Twelve of these strips in each cabinet, 1,440 a year, hold the upper and lower edges of the door panes, and an owner must be able to prise one off to change a broken pane. Each lies in a rebate 318 long and 6 high, between the back of a 4 mm pane and the door's rear face 16 mm behind it, and meets upright strips 12 thick at 45° in both corners. A hand pressing the glass with 100 N close to one edge puts nearly all of it on one strip; in places only a 12 mm web of hardwood separates its rebate from the next, which holds another such strip turned end for end.

The strip has to come out again, so it is pinned and not glued. Two 16 mm brass brads share the 100 N; 50 N on 1.2 × 6 mm is 7 N/mm² in the strip. They pass through 6 mm of strip and enter the wood by 10, which stops short of the far side of a 12 mm web.

Brads from the neighbouring rebate enter the same web. The holes are therefore unequal, 38 mm from one end and 58 from the other. With the opposite strip turned end for end, the brads pass 20 mm apart.

Planed oak strip, 6 by 12, fills the rebate's height and matches the upright strips. It leaves 4 mm to the door's rear face, so nothing stands proud. The ends are mitred at 45°, from 318 long at the rebate to 306 at the visible edge. Holes of 1 mm for 1.2 mm brads keep the thin oak from splitting while the brads still grip.

The part in FreeCAD (millimetres):

```python
"""Rail bead."""

import FreeCAD as App
import Part
from FreeCAD import Vector

WIDTH = 1050
FRAME_W = 75
HINGE_GAP = 2.5
MEET_GAP = 3
STILE_W = 70
LIP_W = 9
BEAD_W, BEAD_T = 6, 12  # the glass rebate is as wide as its bead
PIN_FROM_END, PIN_PILOT = (38, 58), 1  # pins pass each other in the bars
OPENING_W = WIDTH - 2 * FRAME_W
DOOR_W = (OPENING_W - MEET_GAP) / 2 - HINGE_GAP
FLAT_W = STILE_W - LIP_W
RAIL_L = DOOR_W - 2 * FLAT_W  # between the shoulders
LEDGE = LIP_W - BEAD_W  # what the glass rebate leaves behind a lip
REBATE_W = RAIL_L - 2 * LEDGE
RAIL_PINS = (PIN_FROM_END[0] - REBATE_W / 2, REBATE_W / 2 - PIN_FROM_END[1])
length = REBATE_W
pins = RAIL_PINS

profile = Part.makePolygon(
    [
        Vector(-length / 2, -BEAD_T / 2, 0),
        Vector(length / 2, -BEAD_T / 2, 0),
        Vector(length / 2 - BEAD_W, -BEAD_T / 2, BEAD_W),
        Vector(-length / 2 + BEAD_W, -BEAD_T / 2, BEAD_W),
        Vector(-length / 2, -BEAD_T / 2, 0),
    ]
)
bead = Part.Face(profile).extrude(Vector(0, BEAD_T, 0))
holes = [Part.makeCylinder(PIN_PILOT / 2, BEAD_W + 2, Vector(x, 0, -1)) for x in pins]

result = bead.cut(holes)
Part.show(result)
```
